The robot's cables rise through the middle of its waist gearbox. I need the fixed tube that keeps them away from gears and oil.

Heights are from the top face of the base's neck:
- Below 0: a 98 mm bore through a 33 mm iron plate. The tube is held here.
- 0 to 133: the gearbox's fixed carrier, bore 108 mm. Oil must not creep down between it and the tube.
- 134 to 220: a turning gear with a 104 mm bore.
- 224 to 236: a lip seal for a 100 mm shaft, in the turning frame (95°/s).

The cables form a bundle of 28 mm and twist half a turn each way, so give them room. A plastic bell to suit your bore will be bonded 25 mm deep into each end. We build 1,000 a year.

The seal sets the outside at 100 mm, which leaves 2 mm all round inside the turning gear. An 88 mm bore leaves a 6 mm wall and lets the 28 mm bundle lie loose.

I turn it from S355 tube and blacken it. At 95°/s the seal rubs at only 1.66 × 0.05 = 0.08 m/s, so I leave the surface unhardened.

The foot is 98.09 mm, a press fit of 0.09 in the neck. Just above the neck a 4 mm collar of 107.6 mm fits inside the carrier's bore. Between collar and neck face lies a 6 mm groove for an O-ring of 5 mm cord. The radial gap there is (108 - 100) / 2 = 4 mm, which squeezes the cord by 20% and stops the oil.

The tube is 276 mm long. It starts 34 mm below the neck face and ends 242 mm above it, 6 mm clear of the seal.

The seal's lip has to slide over the top end. A 0.5 mm chamfer would narrow that end only to 99 mm and could damage the lip, since a seal for a 100 mm shaft wants about 94.5 mm. So the end has a smooth taper of 30° to the axis, 5 mm long. It narrows the end to 100 - 2 × 5 × tan 30° = 94.2 mm and stops 1 mm above the seal.

CAD program (CadQuery, mm):

```python
"""Cable sleeve. z points up from the underside of the base's feet; the neck's top face is at z = 228."""

import cadquery as cq

TURNED_PRESS = 0.09
EDGE_BREAK = 0.5
SLEEVE_SEAL_BORE = 100
SLEEVE_GROOVE = 6
WAIST_GEAR_BORE = 108
NECK_Z = 228
NECK_PLATE = 30
HUB_Z = 464

SLEEVE_BORE, SLEEVE_TOP = 88, HUB_Z + 6
TAPER_END_D, TAPER_LENGTH = 94.2, 5  # leads the seal's lip on to the top end; turned smooth, 30 degrees to the axis

low = NECK_Z - NECK_PLATE - 4
collar_z = NECK_Z + SLEEVE_GROOVE
collar_top = collar_z + 4
bore_r = SLEEVE_BORE / 2
press_r = (SLEEVE_SEAL_BORE - 2 + TURNED_PRESS) / 2
seal_r = SLEEVE_SEAL_BORE / 2
collar_r = (WAIST_GEAR_BORE - 0.4) / 2

# (radius, z) around the sleeve's wall, with its chamfers
wall = [
    (bore_r + EDGE_BREAK, low),
    (press_r - EDGE_BREAK, low),
    (press_r, low + EDGE_BREAK),
    (press_r, NECK_Z),
    (seal_r, NECK_Z),
    (seal_r, collar_z),
    (collar_r - EDGE_BREAK, collar_z),
    (collar_r, collar_z + EDGE_BREAK),
    (collar_r, collar_top - EDGE_BREAK),
    (collar_r - EDGE_BREAK, collar_top),
    (seal_r, collar_top),
    (seal_r, SLEEVE_TOP - TAPER_LENGTH),
    (TAPER_END_D / 2, SLEEVE_TOP),
    (bore_r + EDGE_BREAK, SLEEVE_TOP),
    (bore_r, SLEEVE_TOP - EDGE_BREAK),
    (bore_r, low + EDGE_BREAK),
]

result = cq.Workplane("XZ").polyline(wall).close().revolve(360, (0, 0), (0, 1))
```
